Frame of a geared servo, motor below, gears above. Datum: middle of the underside; axes at y 0; mm.
- Bottom lip 39.2 x 18.7 enters to z 8.6. Top rebate 39.1 x 18.6, z 29.9 to 30.6. Four 2 mm screws pass at (±17.8, ±7.55).
- Motor: diameter 16, x −10.35, front z 23.1, boss 5 x 1.5, pinion up to z 27.5.
- Pins of 1.5: x −1.35 from z 23.6; x −10.35 from z 31.3.
- Wheel of 15.4 on the first pin, from z 25.4. A cup, 7.8 inside, turns round the second pin's support, z 27 to 34.
- Bearing, bore 6, x 9.75, z 29.8 to 32.3, inside a 17.2 wheel; a 3.5 spindle passes through.
- Sensor posts of 4 at (7.2, ±6.1) reach z 24.2; screw heads at z 25.1.
- Board top z 4.1, edge notches at x 11.5, y ±7.25.
- Lead seal: notch 5.6 x 2.8 above z 7.8, +x end.
- Stall: 124 N on the bearing, 53 N on the first pin's foot.
- Damp air; 20,000 yearly.

Both pins, the bearing and the motor must keep their distances, so one moulding in PBT-GF30 carries them all on a 1.4 mm deck.

The second pin stands on the motor's own axis. A hood, 7 mm across at its foot, therefore bridges the motor pinion. It is open toward the first wheel and stands inside the cup. Its pin socket is 2.7 mm deep. Both sockets are blind and 0.01 under the pin, a light push.

The bearing slides on a 5.95 mm spigot with a 3.7 mm hole for the spindle. Low ribs stiffen the deck round its boss, which takes the 124 N. The wall is hollowed to a radius of 8.85 round the output wheel.

Below, a 1.1 mm cradle tied to both side walls surrounds part of the motor. Two fingers enter the board's notches and fix its angle.

The main walls are 1.5 mm with 0.5 degree of draft. The screw holes are cored from both ends and narrowest, 2.1 mm, where the cores meet.

CAD program (CadQuery, mm):

```python
"""Middle case."""

import math
import cadquery as cq

CASE_L = 40.5
CASE_W = 20
CORNER_R = 1.5
WALL = 1.5
DRAFT, RIB_DRAFT = 0.5, 1
INSIDE_R = 0.3  # where walls meet floors
LOWER_SEAM, UPPER_SEAM, SEAM_GAP = 7.8, 29.8, 0.1
SWELL = 0.1  # by its draft the middle case is so much wider a side at its foot, and narrower at its head
SKIRT, LIP_H, LIP_PLAY = 0.7, 0.8, 0.05  # stepped seams
SCREW_X, SCREW_Y = 17.8, 7.55
SCREW_CLEAR = 2.3
SCREW_WAIST = 2.1
SCREW_BOSS_R = 2
LEAD_IN = 0.3  # chamfer at seats and bores
CORNERS = [(sx * SCREW_X, sy * SCREW_Y) for sx in (-1, 1) for sy in (-1, 1)]
MOTOR_MESH = (0.3, 10, 50, 0.4, 20, 0.06)  # no finer than the hobs go
OUTPUT_MESH = (0.6, 10, 27, 0.2, 25, 0.08)


def centres(mesh):
    return mesh[0] * (mesh[1] + mesh[2]) / 2


OUTPUT_X = 9.75
MIDDLE_X = OUTPUT_X - centres(OUTPUT_MESH)
MOTOR_X = MIDDLE_X - centres(MOTOR_MESH)
DECK_Z, DECK_T = 25.1, 1.4
DECK_RIB_T, DECK_RIB_H = 1, 1
END_PLAY = 0.2  # of each gear along its axis
GEAR_GAP = 2 * END_PLAY  # between wheels that pass over each other
FIRST_WHEEL_H = 1.2
SECOND_WHEEL_H = 2.4
OUTPUT_WHEEL_H = 5.4
FIRST_Z = DECK_Z + 0.3
SECOND_Z = FIRST_Z + FIRST_WHEEL_H + GEAR_GAP
THIRD_Z = SECOND_Z + SECOND_WHEEL_H + GEAR_GAP
HAT_H = THIRD_Z + OUTPUT_WHEEL_H - SECOND_Z
HAT_ROOF = 1.2
HOOD_D, HOOD_CEILING, HOOD_ROOF, HOOD_FACE = 7, 30.3, 2, 1.25  # bridges the motor pinion; the first gear drops past its face
HOOD_TOP = SECOND_Z + HAT_H - HAT_ROOF
FIRST_ROOM_R, OUTPUT_ROOM_R, LIP_GAP = 8.05, 8.85, 8  # kept free round the first gear and the output wheel
PIN_D = 1.5
MIDDLE_PIN_Z = 23.6
END_PIN_Z = 31.3
PIN_BOSS_D = 3.7
PIN_PRESS = 0.01  # a light push into the deck; the blind sockets at both ends keep the pins
BEARING_BORE = 6
BEARING_W = 2.5
HUB_D = 7
LOWER_BEARING_Z = THIRD_Z
BEARING_PLAY = 0.05
SPIGOT_D = BEARING_BORE - BEARING_PLAY
SPINDLE_D = 3.5
SPINDLE_PLAY = 0.2
POST_X, POST_Y, POST_D, POST_SPIGOT = 7.2, 6.1, 4, 0.5
MOTOR_D = 16
MOTOR_L = 19
MOTOR_Z = 23.1
MOTOR_BOSS_D = 5
MOTOR_PLAY = 0.1  # glue gap in the seat
CRADLE_T, CRADLE_Z, CRADLE_ANGLE = 1.1, 15, 50
BOARD_T = 1
BOARD_TOP = MOTOR_Z - MOTOR_L
BOARD_PLAY = 0.2  # the board hangs on the motor's tabs; the ribs' shoulders only catch it
FINGER_X = 11.5
FINGER_Y = 7.3
FINGER_T = 0.9
FINGER_W = 1
FINGER_SHOULDER = 0.5
NECK_W, NECK_H = 5.6, 2.8  # of the notch in the wall
WALL_OUT = CASE_L / 2 + SWELL
BASE = (True, True, False)


def up(z, x=0):
    return cq.Workplane("XY", origin=(x, 0, z))


def down(z, x=0):
    return cq.Workplane(cq.Plane(origin=(x, 0, z), xDir=(1, 0, 0), normal=(0, 0, -1)))


def outline(inset):
    """The case seen from above, drawn in by inset all round."""
    return (
        cq.Sketch()
        .rect(CASE_L - 2 * inset, CASE_W - 2 * inset)
        .vertices()
        .fillet(max(CORNER_R - inset, 0.3))
        .reset()
    )


def room(inset, boss_r=SCREW_BOSS_R):
    """The inside of a case part, between its walls and its four screw bosses."""
    pads = [(x + math.copysign(5 - boss_r, x), y + math.copysign(5 - boss_r, y)) for x, y in CORNERS]
    on_wall = "<X or >X or <Y or >Y"
    return (
        cq.Sketch()
        .rect(CASE_L - 2 * inset, CASE_W - 2 * inset)
        .push(pads)
        .rect(10, 10, mode="s")
        .reset()
        .vertices(f"not ({on_wall})")
        .fillet(boss_r)
        .reset()
        .vertices(on_wall)
        .fillet(0.5)
        .reset()
    )


def rings(part, z, radius):
    """The whole circles of that radius at that height."""
    circles = [e for e in part.edges("%CIRCLE").vals() if e.IsClosed()]
    return [e for e in circles if abs(e.Center().z - z) < 0.01 and abs(e.radius() - radius) < 0.01]


foot, lip_top, under = LOWER_SEAM + SEAM_GAP, UPPER_SEAM + LIP_H, DECK_Z - DECK_T
rebate_top, pin_r = LOWER_SEAM + LIP_H, (PIN_D - PIN_PRESS) / 2
case = up(foot).placeSketch(outline(-SWELL)).extrude(UPPER_SEAM - foot, taper=DRAFT)

# Lip, rebate, gear well and motor room
gear_well = (
    down(lip_top)
    .placeSketch(room(WALL + SWELL))
    .extrude(lip_top - DECK_Z, taper=DRAFT)
    .faces("<Z")
    .edges()
    .fillet(INSIDE_R)
)
motor_room = (
    up(rebate_top)
    .placeSketch(room(WALL - SWELL))
    .extrude(under - rebate_top, taper=DRAFT)
    .faces(">Z")
    .edges()
    .fillet(INSIDE_R)
)
case = (
    case.union(up(UPPER_SEAM).placeSketch(outline(SKIRT + LIP_PLAY)).extrude(LIP_H))
    .cut(up(foot).placeSketch(outline(SKIRT - SWELL)).extrude(rebate_top - foot))
    .cut(gear_well)
    .cut(motor_room)
)
# The notch in the end wall, run out to both sides
case = case.cut(up(LOWER_SEAM, WALL_OUT).box(6, NECK_W, NECK_H, centered=BASE))

# Motor cradle, tied to both side walls
cradle_r = MOTOR_D / 2 + MOTOR_PLAY
cradle_h = under - CRADLE_Z
tie_x = MOTOR_X + (cradle_r + CRADLE_T / 2) * math.cos(math.radians(CRADLE_ANGLE))
cradle = (
    down(under, MOTOR_X)
    .circle(cradle_r + CRADLE_T)
    .extrude(cradle_h, taper=DRAFT)
    .intersect(down(under, tie_x).rect(MOTOR_D, CASE_W, centered=(False, True)).extrude(cradle_h))
    .union(down(under, tie_x + 0.1).rect(CRADLE_T + 0.2, CASE_W - WALL).extrude(cradle_h, taper=DRAFT))
    .cut(down(under, MOTOR_X).circle(cradle_r).extrude(cradle_h, taper=-DRAFT))
)
case = case.union(cradle)

# Motor seat: a ring, four ribs and the middle pin's boss
seat_h = under - MOTOR_Z
seat = (
    up(MOTOR_Z, MOTOR_X)
    .circle(HOOD_D / 2 + 0.2)
    .extrude(seat_h)
    .union(up(MOTOR_Z, MOTOR_X).box(DECK_RIB_T, CASE_W - WALL, seat_h, centered=BASE))
    .union(up(MOTOR_Z, MOTOR_X).box(2 * (MIDDLE_X - MOTOR_X), DECK_RIB_T, seat_h, centered=BASE))
    .union(up(MOTOR_Z, MIDDLE_X).circle(PIN_BOSS_D / 2).extrude(seat_h))
)
case = case.union(seat)

# Ribs that end in a shoulder over the board and a finger in its notch
rib_y, finger_end = FINGER_Y - FINGER_SHOULDER, BOARD_TOP - BOARD_T - LEAD_IN
toe_y = (rib_y + FINGER_Y + FINGER_T + 0.1) / 2
ribs = (
    down(under, FINGER_X)
    .pushPoints([(0, side * (rib_y + 1)) for side in (-1, 1)])
    .rect(FINGER_W + 0.4, 2.4)
    .extrude(under - rebate_top, taper=DRAFT)
)
toes = (
    down(rebate_top, FINGER_X)
    .pushPoints([(0, side * toe_y) for side in (-1, 1)])
    .rect(FINGER_W + 0.1, FINGER_SHOULDER + FINGER_T + 0.1)
    .extrude(rebate_top - BOARD_TOP - BOARD_PLAY, taper=DRAFT)
)
fingers = (
    up(finger_end, FINGER_X)
    .pushPoints([(0, side * (FINGER_Y + FINGER_T / 2)) for side in (-1, 1)])
    .box(FINGER_W, FINGER_T, BOARD_TOP + BOARD_PLAY - finger_end, centered=BASE)
)
case = case.union(ribs).union(toes).union(fingers)
case = (
    case.faces("<Z")
    .edges("|X")
    .filter(lambda e: abs(e.Center().y) < FINGER_Y + 0.01)
    .chamfer(LEAD_IN)
)

# Hood over the motor pinion, open toward the first gear
hood_h = HOOD_CEILING + HOOD_ROOF - DECK_Z
hood = (
    up(DECK_Z, MOTOR_X)
    .circle(HOOD_D / 2)
    .extrude(hood_h, taper=RIB_DRAFT)
    .intersect(
        up(DECK_Z, MOTOR_X + HOOD_FACE - 0.1 - HOOD_D)
        .rect(2 * HOOD_D, 2 * HOOD_D)
        .extrude(hood_h, taper=RIB_DRAFT)
    )
)
pin_boss = (
    up(HOOD_CEILING, MOTOR_X)
    .circle(PIN_BOSS_D / 2)
    .extrude(HOOD_TOP - HOOD_CEILING)
    .cut(
        up(HOOD_CEILING, MOTOR_X + HOOD_FACE)
        .rect(HOOD_D, HOOD_D, centered=(False, True))
        .extrude(HOOD_TOP - HOOD_CEILING)
    )
)
motor_bore_r = (MOTOR_BOSS_D + MOTOR_PLAY) / 2
case = (
    case.union(hood)
    .union(pin_boss)
    .cut(up(MOTOR_Z, MOTOR_X).circle(motor_bore_r).extrude(under - MOTOR_Z))
    .cut(up(under, MOTOR_X).circle(motor_bore_r).extrude(HOOD_CEILING - under, taper=RIB_DRAFT))
)

# Wall and lip give way to the output wheel
case = case.cut(
    up(THIRD_Z - GEAR_GAP, OUTPUT_X).circle(OUTPUT_ROOM_R).extrude(lip_top - THIRD_Z + GEAR_GAP)
).cut(up(UPPER_SEAM, OUTPUT_X).box(LIP_GAP, CASE_W, LIP_H, centered=BASE))

# Output boss with its ribs and the lower bearing's seat
boss_h = LOWER_BEARING_Z - DECK_Z
boss = (
    up(DECK_Z, OUTPUT_X)
    .circle(HUB_D / 2)
    .extrude(boss_h, taper=RIB_DRAFT)
    .cut(up(DECK_Z, MIDDLE_X).circle(FIRST_ROOM_R - 0.1).extrude(boss_h, taper=-RIB_DRAFT))
)
boss_top = LOWER_BEARING_Z + BEARING_W - END_PLAY
spigot = (
    up(LOWER_BEARING_Z, OUTPUT_X)
    .circle(SPIGOT_D / 2)
    .extrude(boss_top - LOWER_BEARING_Z)
    .faces(">Z")
    .edges()
    .chamfer(LEAD_IN)
)
spindle_r = (SPINDLE_D + SPINDLE_PLAY) / 2
case = (
    case.union(boss)
    .union(up(DECK_Z, OUTPUT_X).box(DECK_RIB_T, CASE_W - 2 * WALL, DECK_RIB_H, centered=BASE))
    .union(
        up(DECK_Z, OUTPUT_X).box(
            CASE_L / 2 - WALL - OUTPUT_X, DECK_RIB_T, DECK_RIB_H, centered=(False, True, False)
        )
    )
    .union(spigot)
    .cut(up(under - 1, OUTPUT_X).circle(spindle_r).extrude(boss_top - under + 2))
)

# Pin sockets
case = case.union(up(DECK_Z, MIDDLE_X).circle(PIN_BOSS_D / 2).extrude(FIRST_Z - DECK_Z))
for x, pin_foot, mouth in ((MIDDLE_X, MIDDLE_PIN_Z, FIRST_Z), (MOTOR_X, END_PIN_Z, HOOD_TOP)):
    case = case.cut(up(pin_foot, x).circle(pin_r).extrude(mouth - pin_foot))

# Seats of the carrier's posts, and the screw holes
posts = [(POST_X, side * POST_Y) for side in (-1, 1)]
case = case.cut(up(under).pushPoints(posts).circle(POST_D / 2 + LIP_PLAY).extrude(POST_SPIGOT))
case = case.cut(up(under).pushPoints(posts).circle(SCREW_CLEAR / 2).extrude(DECK_T))
screw_hole = (
    cq.Workplane("XZ")
    .polyline(
        [
            (0, rebate_top),
            (SCREW_CLEAR / 2, rebate_top),
            (SCREW_WAIST / 2, (rebate_top + lip_top) / 2),
            (SCREW_CLEAR / 2, lip_top),
            (0, lip_top),
        ]
    )
    .close()
    .revolve(360, (0, 0, 0), (0, 1, 0))
)
for x, y in CORNERS:
    case = case.cut(screw_hole.translate((x, y, 0)))

case = case.newObject(rings(case, MOTOR_Z, motor_bore_r) + rings(case, under, spindle_r)).chamfer(LEAD_IN)
case = case.newObject(rings(case, FIRST_Z, pin_r) + rings(case, HOOD_TOP, pin_r)).chamfer(LEAD_IN / 2)

result = case
```
